- Shuts the outlet of a lift-out spray tank; a fixed pin opens it when the tank is in place.
- Datum: valve seat, z = 0, with the tank above.
- Below the seat is a 12 mm bore, 24 mm long. Above it is a strainer, 20 mm inside from z = 2.5, with a stub down to z = 38.
- Pin: tube, 10 mm outside and 8 mm inside. Its tip stands at z = −11 with the tank seated, and must lift the valve by 8 mm.
- Shut, nothing may stand within 4 mm of the bore's lower end, so that the tank can be set down.
- Seal: O-ring 11 x 2 mm, squeezed to 1.7 mm on the seat.
- Spring: 10 mm inside, pressing down with about 25 N.
- 5 L/min of pesticide. One per tank, 300 a year.

The valve slides in a wet bore, so I turn it from acetal, which slides without grease and stands the liquid.

The liquid goes through the valve itself. An 8 mm bore runs up the 11.9 mm stem and matches the pin's. A 6 mm hole drilled across gives two ports of 57 mm² together, more than the bore's 50 mm². Lifted by 8 mm, the ports lie from 0.5 to 6.5 mm above the seat and are fully clear; shut, they are inside the bore.

The O-ring sits in an 11 mm groove directly under a 17 mm head. The head leaves 87 mm² round it inside the strainer. A 9 mm spigot on top centres the spring.

The foot reaches z = −19 when shut. That is 5 mm inside the bore, so a tank set on the ground stays closed.

The part in CadQuery (millimetres):

```python
"""Poppet, drawn open: lifted by 8 mm, with the valve seat at z = 110."""

import cadquery as cq

GASKET_T = 1.7
SEAT_Z = 110
POPPET_D, POPPET_HEAD, POPPET_LIFT, POPPET_FOOT = 12, 17, 8, 99  # shut, its foot lies 5 inside the bore's lower end
POPPET_UNDER = SEAT_Z + GASKET_T + POPPET_LIFT
POPPET_GROOVE = (11, 2)


def half_section(outside, inside):
    """The section of a round piece, from its outside and its bore as (radius, z), both from the top down."""
    return cq.Workplane("XZ").polyline(outside + inside[::-1]).close()


POPPET_TOP, POPPET_PORT_Z, POPPET_PORT = POPPET_UNDER + 3, SEAT_Z + 3.5, 6
POPPET = ([(4, POPPET_TOP + 4), (4.5, POPPET_TOP + 3), (4.5, POPPET_TOP), (POPPET_HEAD / 2, POPPET_TOP), (POPPET_HEAD / 2, POPPET_UNDER), (POPPET_D / 2 - 0.05, POPPET_UNDER), (POPPET_D / 2 - 0.05, POPPET_FOOT + 0.5), (POPPET_D / 2 - 0.55, POPPET_FOOT)],
          [(0, POPPET_TOP + 4), (0, POPPET_UNDER - 1.5), (4, POPPET_UNDER - 1.5), (4, POPPET_FOOT)])

# Hollow, with ports under its head: the fixed pin lifts them clear of the seat
poppet = half_section(*POPPET).revolve(360, (0, 0, 0), (0, 1, 0))
groove = (
    cq.Workplane("XY", origin=(0, 0, POPPET_UNDER))
    .circle(POPPET_D)
    .circle(POPPET_GROOVE[0] / 2)
    .extrude(-POPPET_GROOVE[1])
)
ports = (
    cq.Workplane("YZ", origin=(0, 0, POPPET_PORT_Z))
    .circle(POPPET_PORT / 2)
    .extrude(POPPET_D, both=True)
)

result = poppet.cut(groove).cut(ports)
```
